This is the first gear of a wheel drive: it sits on the motor's shaft and drives three planets. It must come off the motor again for repair.

All distances run from the motor's mounting face. A pilot stands out 3 mm. The shaft is 8 mm thick and ends at 11.5, with a flat 0.5 mm deep from 4.5 onward. Up to 20 mm the surrounding bore is 32 mm wide. A thrust washer with a 14 mm bore lies from 20 to 21.5; it is slipped on later, over the gear. The planets have 36 teeth of module 0.6, on a circle of 32.4 mm, and lie from 22 to 30. A turning carrier begins at 30.5.

The motor gives up to 0.62 N m and runs at 4,500 rpm, both ways. The gears are packed in grease. Twelve a year.

The planets' circle fixes the teeth: 32.4/0.6 − 36 = 18. That makes 12 mm over the tips, which passes the 14 mm washer.

The shaft ends well short of the planets, so the pinion is a stepped piece. A 16 mm hub with a reamed 8 mm bore starts 0.5 mm clear of the pilot, and an M3 set screw bears on the shaft's flat. A 9 mm neck leads through the washer to the teeth, which end 0.2 mm short of the carrier.

Each planet takes 0.62 / (3 × 0.0054) = 38 N, only about 26 MPa at the tooth root. Wear at 4,500 rpm decides the steel, so the teeth are case-hardened. Bore and thread stay soft.

The neck lies below the 9.3 mm root circle for the hob to run out. The hub's shoulder is 8 mm away, which calls for a hob of 22 mm at most.

The model, in CadQuery:

```python
"""Motor pinion. z runs along the shaft, away from the motor, whose mounting face is z = 30."""

import math
import cadquery as cq


def steps(start, *runs):
    """Corners (diameter, z) of a stepped shaft or bore, from runs of (diameter, end)."""
    corners = []
    for d, end in runs:
        corners += [(d, start), (d, end)]
        start = end
    return corners


MOTOR_SHAFT = 8
MODULE = 0.6
SUN_TEETH = 18
BACKLASH = 0.04
STAGE_Z = (52, 70.5, 89)  # where the planets of each stage begin
PLANET_W = 8
PINION_Z, PINION_SET_Z, MOTOR_TIP_Z = 33.5, 38, 41.5
PINION_OUT = steps(PINION_Z, (16, 44), (9, STAGE_Z[0]), (MODULE * (SUN_TEETH + 2), STAGE_Z[0] + PLANET_W + 0.3))
PINION_IN = steps(PINION_Z, (MOTOR_SHAFT, MOTOR_TIP_Z + 0.5))


def polar(r, degrees):
    return r * math.cos(math.radians(degrees)), r * math.sin(math.radians(degrees))


def half_section(outside, inside):
    """Corners (radius, z) of a turned piece, up the outside and down the bore."""
    corners = [*outside, (0, outside[-1][1]), (0, inside[-1][1]), *inside[::-1]]
    return [(d / 2, z) for d, z in corners]


def flank(teeth, inner, outer, thin, count, module):
    """Points (radius, degrees off the tooth's middle) up a 20 degree involute; below its base circle it runs radially."""
    pitch = module * teeth / 2
    base = pitch * math.cos(math.radians(20))
    involute = lambda r: math.sqrt(max(r / base, 1) ** 2 - 1) - math.acos(min(base / r, 1))
    half = (math.pi * module / 2 - thin) / (2 * pitch) + involute(pitch)
    radii = [inner + (outer - inner) * k / (count - 1) for k in range(count)]
    return [(r, math.degrees(half - involute(r))) for r in radii]


def tooth_outline(teeth, inner, outer, thin, count, module=MODULE):
    side = flank(teeth, inner, outer, thin, count, module)
    tooth = [(r, -a) for r, a in side] + side[::-1]
    return [polar(r, a + 360 * k / teeth) for k in range(teeth) for r, a in tooth]


def gear(teeth, z=0):
    pitch = MODULE * teeth / 2
    outline = tooth_outline(teeth, pitch - 1.25 * MODULE, pitch + MODULE, BACKLASH, 4)
    return cq.Workplane("XY", origin=(0, 0, z)).polyline(outline).close()


set_screw = cq.Workplane("YZ", origin=(0, 0, PINION_SET_Z)).circle(3 / 2).extrude(PINION_OUT[0][0] / 2)

pinion = (
    cq.Workplane("XZ")
    .polyline(half_section(PINION_OUT[:4], PINION_IN))
    .close()
    .revolve(360, (0, 0, 0), (0, 1, 0))
    .union(gear(SUN_TEETH, STAGE_Z[0]).extrude(PINION_OUT[-1][1] - STAGE_Z[0]))
    .cut(set_screw)
)

result = pinion
```
